The front skin of a humanoid robot's torso: white, smooth, and the first thing a customer sees. We need 100 a year. It will be knocked, and replaced now and then.

Heights z count from the shoulder axis, which runs along x; y = 0 is the middle of the body, the front is −y.

- The back skin meets it at y = 0.
- The frame inside is a beam 240 wide and, over its screw heads, 98 deep, from z = −53 to +57. Shoulder joints of Ø76 run out from it to x = ±150, and the arms turn there.
- The neck's collar turns above z = 116.
- At the waist a plate shaped as an ellipse, 117 to each side and 83 to the front, lies at z = −300 and should be hidden.
- A hanging arm's inner side is at x = ±168 below z = −60.
- A camera behind the chest looks out through a pane of 50 × 21 at z = −92, which goes in from behind.
- Two nylon ribs, bonded to the skin's inside at z = −65 to −53 and −299 to −286, hold it to the beam and at the waist plate. Their screws are reached with the back skin off.

The skin is large, thin and curved, and a hundred a year don't pay for an injection mould. It is vacuum formed in white ABS over a raised tool and routed. The sides lean in by 3° from the parting, so it leaves the tool.

The wall is 2.2. The shell runs from z = −332 at the sides, well below the waist plate, to +114, which leaves 2 to the turning collar. The lower edge arches up to −307 in front.

The body would be wider than the joints at shoulder height. Cutting it off at x = ±149.5 opens a hole there for each arm. Lower down it stays within 149.5, clear of the hanging arms. But the cut only grazes the side in each armpit: alone, it would let the wall there run out from 2.2 to a knife edge between about z = −68 and −57. So each hole is cut back all round to where 1 of wall is left, which puts its lower edge at about z = −61 beside the parting. The back skin's designer is asked for the same cut, so that the edges meet.

The camera's opening is 44 × 15, so the pane has a 3 mm rim for bonding. A crease from each armpit sets the flanks back by 6. The edge stops 0.5 short of y = 0.

CAD program (build123d, mm):

```python
"""Chest shell. Here z counts from the floor, and the shoulder axis lies at z = 1300."""

import math
from bisect import bisect
from dataclasses import dataclass
from functools import cache
from itertools import accumulate
from build123d import *

WAIST_Z = 900  # output face of the waist module
SHOULDER_X = 150
SEAM = 0.5
TORSO_WALL = 2.2
TORSO_DRAFT = 3
ARM_EDGE = 1  # wall left at the edge of each arm's hole
HEM_SIDE = 968
HEM_FRONT = 993
TORSO_TOP = 1414
TORSO = [(950, 122, 92, 88, 2.4), (1030, 122, 94, 88, 2.4), (1100, 128, 103, 90, 2.4), (1160, 138, 113, 94, 2.5), (1205, 146, 117, 96, 2.5),
         (1240, 151, 116, 97, 2.5), (1275, 163, 109, 95, 2.5), (1310, 172, 98, 90, 2.5), (1340, 168, 86, 83, 2.4), (1362, 150, 76, 76, 2.3),
         (1380, 114, 67, 69, 2.2), (1400, 82, 58, 62, 2.1), (1420, 63, 52, 56, 2), (1440, 53, 49, 52, 2), (1456, 50, 48, 50, 2)]
CREASE = ((950, 66), (1150, 68), (1195, 78), (1225, 100), (1243, 130), (1256, 180))  # height, and how far out the flank begins
FLANK, FLANK_BLEND = 6, 16  # how far the flank lies back, and over what width
BREAST_LINE = ((0, 1234), (40, 1250), (120, 1300))  # how far out, and the height of the crease from the window to each armpit
BREAST, BREAST_BLEND, BREAST_FADE = 3, 22, (1270, 1370)  # how far the breast stands out above it, over what width, and where it runs out
WINDOW_Z = 1208
WINDOW_SIZE = (44, 15)
CLEAR = {2: 2.4, 2.5: 2.9, 3: 3.4, 4: 4.5, 5: 5.5, 6: 6.6, 8: 9}


@dataclass(frozen=True)
class Rear:
    """What lies behind the motor; the modules of one family share it."""
    name: str
    bearing: str
    shaft: float  # the rotor bearings' bore
    race: float  # and their outside
    tube: float  # central tube, outside
    way: float  # and its bore for the cables
    brake: float
    brake_torque: float
    post_circle: float
    post_m: float
    cap: float
    lead_r: float  # where the motor's leads pass the housing's end and the brake
    lead: float  # and the bundle of the three
    track: float  # width of an encoder ring
    bundle: float  # the loose cores of the chain that runs through it

    hub = property(lambda r: r.shaft - 1)  # the rotor shaft's ends
    ring_seat = property(lambda r: r.shaft - 2.2)  # the brake's disc slides off over it
    lead_hole = property(lambda r: round(r.lead + 0.7, 1))
    rings = property(lambda r: r.tube / 2 + 2 * r.track + 0.5)  # outer radius of the motor's encoder ring


LARGE = Rear("large", "6704", 20, 27, 15, 13, 49, 0.6, 42, 2.5, 53.2, 21, 4.6, 4, 3.5)
FLANGE = 5
WINDING = 3.5
BRAKE_FOOT = 1.5
POST_LONG = 13
CAP_LONG = 21
END_WALL = 5.5


@dataclass(frozen=True)
class Size:
    """One size of strain wave module. Its output face is z = 0, and it lies toward -z."""
    number: int
    outer: float
    body: float
    screws: int
    m: float
    long: float  # the reducer
    grip: float  # its flange
    cup: float
    out_circle: float
    out_m: float
    motor: float
    stack: float
    gap: float  # the stator's bore
    rotor: float  # the rotor's bore
    torque: float
    watts: int
    rated: float
    peak: float
    rear: Rear

    circle = property(lambda s: (s.outer + s.body) / 2)  # of the mounting screws
    back = property(lambda s: -s.long)
    seat = property(lambda s: s.back - FLANGE)  # the face that a link carries
    stack_low = property(lambda s: s.back - 6 - s.stack)
    wall = property(lambda s: s.stack_low - WINDING - 1)
    end = property(lambda s: s.wall - END_WALL)  # of the motor housing
    board = property(lambda s: s.end - BRAKE_FOOT - POST_LONG)
    length = property(lambda s: CAP_LONG - s.end)
    pilot = property(lambda s: s.rear.tube + 6)
    o_ring = property(lambda s: s.body - 6)  # its bore


SIZE_25 = Size(25, 92, 76, 8, 4, 34, 22, 64, 48, 5, 70, 16, 49, 40, 1.1, 400, 67, 110, LARGE)


@dataclass(frozen=True)
class Tube:
    """A turned link: its floor sits on a module's output, and its flange carries what follows."""
    size: Size
    long: float
    bore: float
    flange: float
    circle: float
    m: float


WAIST_HUB = Tube(SIZE_25, 90, 58, 100, 88, 5)
WAIST_PLATE = 8
SPINE_LOW = WAIST_Z + WAIST_HUB.long + WAIST_PLATE
BEAM_LOW = 1247
RIB = 12
BACK_SCREWS = 45
CABLE_HOLE = (50, 1285)
CABLE_HOLE_D = 12
RELEASE_AT = (85, 1222)
RELEASE_HOLE = 20


def between(table, at):
    """The value at a place in a table of (place, value), on straight lines."""
    k = min(max(bisect([p for p, _ in table], at), 1), len(table) - 1)
    (a, u), (b, v) = table[k - 1], table[k]
    return u + (v - u) * (at - a) / (b - a)


def half_outline(z, half, mid, deep, n, draft, count, dent):
    """Half of a section at z, from +x over to -x: 'deep' from y = mid, n 2 an ellipse and 4 nearly square, leaning in by the draft."""
    lean = min(math.tan(math.radians(draft)) * abs(deep), 0.6 * half)
    turns = [k * math.pi / 400 for k in range(401)]
    rise = [abs(math.sin(t)) ** (2 / n) if 0 < k < 400 else 0 for k, t in enumerate(turns)]
    fine = [Vector((half - lean * r) * math.copysign(abs(math.cos(t)) ** (2 / n), math.cos(t)), mid + deep * r, z) for t, r in zip(turns, rise)]
    run = [0, *accumulate((b - a).length for a, b in zip(fine, fine[1:]))]
    spots = [(bisect(run, s := run[-1] * k / count) - 1, s) for k in range(1, count)]
    points = [fine[0], *(dent(fine[i] + (fine[i + 1] - fine[i]) * ((s - run[i]) / (run[i + 1] - run[i]))) for i, s in spots), fine[-1]]
    ways = [Vector(-lean, way * deep, 0).normalized() * (run[-1] / count) for way in (1, -1)]
    return Edge.make_spline(points, ways, parameters=list(range(count + 1)), scale=False)


def even(rows, step):
    """Rows at even steps, on curves that pass through the given ones and never overshoot them."""
    steps = [math.hypot(b[0] - a[0], max(abs(v - u) for u, v in zip(a[1:4], b[1:4]))) for a, b in zip(rows, rows[1:])]
    rates = [[(v - u) / h for u, v in zip(a, b)] for a, b, h in zip(rows, rows[1:], steps)]
    slopes = [rates[0], *([2 * p * q / (p + q) if p * q > 0 else 0 for p, q in zip(a, b)] for a, b in zip(rates, rates[1:])), rates[-1]]
    out, count = [], max(round(sum(steps) / step), 16)
    for i in range(count):
        s, k = i * sum(steps) / (count - 1), 0
        while k < len(steps) - 1 and s > steps[k]:
            s, k = s - steps[k], k + 1
        t, h = s / steps[k], steps[k]
        out.append([(1 + 2 * t) * (1 - t) ** 2 * a + t * (1 - t) ** 2 * h * p + t * t * (3 - 2 * t) * b + t * t * (t - 1) * h * q for a, b, p, q in zip(rows[k], rows[k + 1], slopes[k], slopes[k + 1])])
    return out


def inset(rows, wall):
    """Rows (z, half width, y0, y1, n) one wall further in."""
    near = [(rows[max(k - 1, 0)], rows[min(k + 1, len(rows) - 1)]) for k in range(len(rows))]
    return [(r[0], *(r[i] + way * wall * math.hypot(1, (b[i] - a[i]) / (b[0] - a[0])) for i, way in ((1, -1), (2, 1), (3, -1))), r[4]) for r, (a, b) in zip(rows, near)]


def lofted(rows, step=12, side=0, past=0, mid=None, draft=0, count=12, dent=lambda p: p):
    """A smooth solid along z through rows (z, half width, y0, y1, n). side 1 or -1 keeps one side of the parting and reaches 'past' over it."""
    wires = []
    for z, half, y0, y1, n in even(rows, step):
        y = (y0 + y1) / 2 if mid is None else mid - side * past
        halves = [half_outline(z, half, y, end - y, n, draft, count, dent) for way, end in ((1, y1), (-1, y0)) if way != -side]
        wires.append(Wire(halves + [Edge.make_line((-half, y, z), (half, y, z))] * abs(side)))
    return Solid.make_loft(wires)


def blend(t):
    """Rises smoothly from 0 to 1 while t does."""
    t = min(max(t, 0), 1)
    return t * t * (3 - 2 * t)


def flank(p, wall):
    """Sets the front's flanks back, outside the crease that runs from each armpit down the belly, and the breast forward; the inside follows at the same wall."""
    slope = (between(CREASE, p.Z + 10) - between(CREASE, p.Z - 10)) / 20
    t = min(max((abs(p.X) - between(CREASE, p.Z)) / math.hypot(1, slope) / FLANK_BLEND + 0.5, 0), 1)
    breast = blend((p.Z - between(BREAST_LINE, abs(p.X))) / BREAST_BLEND + 0.5) * blend((BREAST_FADE[1] - p.Z) / (BREAST_FADE[1] - BREAST_FADE[0]))
    return Vector(p.X, p.Y + (FLANK * blend(t) - BREAST * breast + 0.7 * wall * t * (1 - t) / (1 + slope ** 2)) * min(-p.Y / 60, 1), p.Z) if p.Y < 0 else p


def torso_rows():
    return [(z, half, -front, back, n) for z, half, front, back, n in TORSO]


@cache
def torso(side, wall=0):
    """The front (-1) or back (1) half of the torso, or the room inside it."""
    rows = torso_rows()
    return lofted(inset(even(rows, 6), wall) if wall else rows, 13, side, 0.2 * bool(wall), 0, TORSO_DRAFT, 32 if side < 0 else 14, lambda p: flank(p, wall))


def block(x0, x1, y0, y1, z0, z1, mode=Mode.ADD):
    add(Solid.make_box(abs(x1 - x0), abs(y1 - y0), abs(z1 - z0), Plane((min(x0, x1), min(y0, y1), min(z0, z1)))), mode=mode)


def rod(d, start, way, long, mode=Mode.ADD):
    add(Solid.make_cylinder(d / 2, long, Plane(start, z_dir=way)), mode=mode)


def bore(d, start, way, deep):
    rod(d, start, way, deep, Mode.SUBTRACT)


Y = Vector(0, 1, 0)


def front_oval(size, z, more=0, round_ends=True):
    """An opening seen from the front, as a body that runs in along y."""
    with BuildPart() as oval:
        with BuildSketch(Plane.XZ.offset(30)):
            with Locations((0, z)):
                SlotOverall(size[0] + 2 * more, size[1] + 2 * more) if round_ends else Ellipse(size[0] / 2 + more, size[1] / 2 + more)
        extrude(amount=110)
    return oval.part


def hem_arch():
    """The hem's arch, seen from the front."""
    half = TORSO[0][1]
    with BuildSketch(Plane.XZ) as cuts:
        with BuildLine():
            ThreePointArc((-half - 1, HEM_SIDE), (0, HEM_FRONT), (half + 1, HEM_SIDE))
            Polyline((half + 1, HEM_SIDE), (half + 1, 940), (-half - 1, 940), (-half - 1, HEM_SIDE))
        make_face()
    return cuts.sketch


def on_back(x, z):
    """The plane that touches the back shell there."""
    spot, normal = max(torso(1).find_intersection_points(Axis((x, 0, z), Y)), key=lambda hit: hit[0].Y)
    return Plane(spot, z_dir=normal)


def back_screws():
    return [(x, z) for x in (-BACK_SCREWS, BACK_SCREWS) for z in (SPINE_LOW + 3 + RIB / 2, BEAM_LOW - RIB / 2)]


@cache
def make_torso_shell(side):
    """The chest (-1) or the back (1), formed from sheet."""
    with BuildPart() as shell:
        add(torso(side))
        add(torso(side, TORSO_WALL), mode=Mode.SUBTRACT)
        block(SEAM - SHOULDER_X, SHOULDER_X - SEAM, side * SEAM, side * 150, HEM_SIDE, TORSO_TOP, Mode.INTERSECT)
        with BuildPart(mode=Mode.PRIVATE) as beyond:  # that cut grazes the armpits, so each arm's hole runs on to where enough wall is left
            add(torso(side, TORSO_WALL))
            block(SEAM + ARM_EDGE - SHOULDER_X, SHOULDER_X - SEAM - ARM_EDGE, -150, 150, 900, 1500, Mode.SUBTRACT)
        for hole in beyond.part.faces().filter_by(Axis.X):
            extrude(hole, 5, both=True, mode=Mode.SUBTRACT)
        extrude(hem_arch(), 150, both=True, mode=Mode.SUBTRACT)
        if side < 0:
            add(front_oval(WINDOW_SIZE, WINDOW_Z), mode=Mode.SUBTRACT)
        else:
            for x, z in back_screws():
                bore(CLEAR[3], (x, 0, z), Y, 150)
            for d, (x, z) in ((CABLE_HOLE_D, CABLE_HOLE), (RELEASE_HOLE, RELEASE_AT)):  # for the wrist cameras' cables and the arms' release buttons
                for seat in (on_back(k * x, z) for k in (-1, 1)):
                    bore(d, seat.origin + 5 * seat.z_dir, -seat.z_dir, 12)
    return shell.part


result = make_torso_shell(-1)
```
